Two AA cells lie side by side in a hand control, head to tail. This contact joins them in series and has to stay in place when the battery door is open. Datum: its back plane; heights from the box's underside; sideways from the middle between the cells.

- Cell axes at ±7.25, height 8.55. At -7.25 a plus nip arrives, at least 1.0 mm high; at +7.25 a spring, 8 across, is soldered on.
- Ribs hold the plate front and back in a 0.3 mm slot, closed at height 15.5 except in the middle. The front ribs stand 1.04 mm proud near the outer edges.
- Side walls at ±14.2 where they are closest; the closed door's floor at 1.3, rounded into the door's walls at 1.8 mm radius.
- The roof is at 17.3. A plastic stud, 1.6 across, hangs from it 3.5 mm forward of the datum, and can be melted over up to 0.3 mm of metal.
- 0.53 A; 50,000 a year.

With the door open nothing supports the plate from below, so it has to hang from the roof. An ear 4 mm wide rises from the middle of the top edge, folds forward under the roof and takes the stud in a 1.8 mm hole. It lies between the cells, where they leave room.

The plate itself is 27.8 mm wide, to span both cells, and ends at height 1.4, just above the closed door. Its lower corners are cut at 2 mm, to clear the rounding inside the door.

Only one cell meets it with a nip, so there is a single dimple, at -7.25. It is 0.6 mm high, which lets even a 1.0 mm nip touch before the cell's shoulder reaches the ribs. The other side stays flat for the spring.

Stamped mild steel, 0.3 mm thick and nickel plated, fits slot and stud, folds without cracking and takes the solder.

The model, in FreeCAD:

```python
"""Link contact. Joins the two cells in series; its ear lies between them, on the shell's stud.

The back lies on z = 0 and forward is +z; y is the height from the box's underside, and x runs sideways.
"""

import FreeCAD as App
import Part
from FreeCAD import Vector
from math import cos, radians, sin

BOX_LOW = 18.5
WALL = 1.2
FLOOR = 1.3
BOX_PLAY = 0.1
CELL_Y = 7.25
CELL_Z = 8.55
CONTACT_T = 0.3
CONTACT_TOP = 15.5
CONTACT_CORNER = 0.5
CONTACT_BEND = 0.3
DIMPLE_D, DIMPLE_H = 2, 0.6  # meets the shortest nip while the cell's shoulder is still 0.5 off the front ribs
LINK_X, LINK_W, LINK_BOTTOM, CONTACT_CHAMFER = -31.5, 27.8, FLOOR + BOX_PLAY, 2
STUD_X = LINK_X + 3.5
STUD_HOLE = 1.8
EAR_W = 4
ROOF_Z = BOX_LOW - WALL


def polar(r, angle):
    return Vector(0, r * cos(radians(angle)), r * sin(radians(angle)))


def bent_ear():
    """The ear: a strip that runs up from the plate's top edge and bends forward."""
    x = -EAR_W / 2
    tip = STUD_X - LINK_X + EAR_W / 2
    centre = Vector(x, ROOF_Z - CONTACT_T - CONTACT_BEND, CONTACT_T + CONTACT_BEND)
    inner = [centre + polar(CONTACT_BEND, angle) for angle in (-90, -45, 0)]
    outer = [centre + polar(CONTACT_BEND + CONTACT_T, angle) for angle in (0, -45, -90)]
    ends = [
        inner[2],
        Vector(x, ROOF_Z - CONTACT_T, tip),
        Vector(x, ROOF_Z, tip),
        outer[0],
    ]
    root = [
        outer[2],
        Vector(x, CONTACT_TOP, 0),
        Vector(x, CONTACT_TOP, CONTACT_T),
        inner[0],
    ]
    edges = [Part.Arc(*inner).toShape()]
    edges += [Part.makeLine(a, b) for a, b in zip(ends, ends[1:])]
    edges.append(Part.Arc(*outer).toShape())
    edges += [Part.makeLine(a, b) for a, b in zip(root, root[1:])]
    return Part.Face(Part.Wire(edges)).extrude(Vector(EAR_W, 0, 0))


def dimple(d, h, position):
    """One side of an emboss: a flat top, d across and h high, with walls at 45 degrees."""
    return Part.makeCone(d / 2 + h, d / 2, h, position)


def contact_plate(width, bottom, dimple_x):
    x = width / 2
    outline = Part.makePolygon([
        Vector(-x + CONTACT_CHAMFER, bottom, 0),
        Vector(x - CONTACT_CHAMFER, bottom, 0),
        Vector(x, bottom + CONTACT_CHAMFER, 0),
        Vector(x, CONTACT_TOP, 0),
        Vector(-x, CONTACT_TOP, 0),
        Vector(-x, bottom + CONTACT_CHAMFER, 0),
        Vector(-x + CONTACT_CHAMFER, bottom, 0),
    ])
    plate = Part.Face(outline).extrude(Vector(0, 0, CONTACT_T))
    corners = [e for e in plate.Edges if e.BoundBox.ZLength > CONTACT_T / 2]
    plate = plate.makeFillet(CONTACT_CORNER, corners)
    plate = plate.fuse(dimple(DIMPLE_D, DIMPLE_H, Vector(dimple_x, CELL_Z, CONTACT_T)))
    return plate.cut(dimple(DIMPLE_D, DIMPLE_H, Vector(dimple_x, CELL_Z, 0)))


contact = contact_plate(LINK_W, LINK_BOTTOM, -CELL_Y)
contact = contact.fuse(bent_ear()).removeSplitter()
contact = contact.cut(Part.makeCylinder(STUD_HOLE / 2, 1, Vector(0, ROOF_Z - 0.5, STUD_X - LINK_X), Vector(0, 1, 0)))

result = contact
Part.show(result)
```
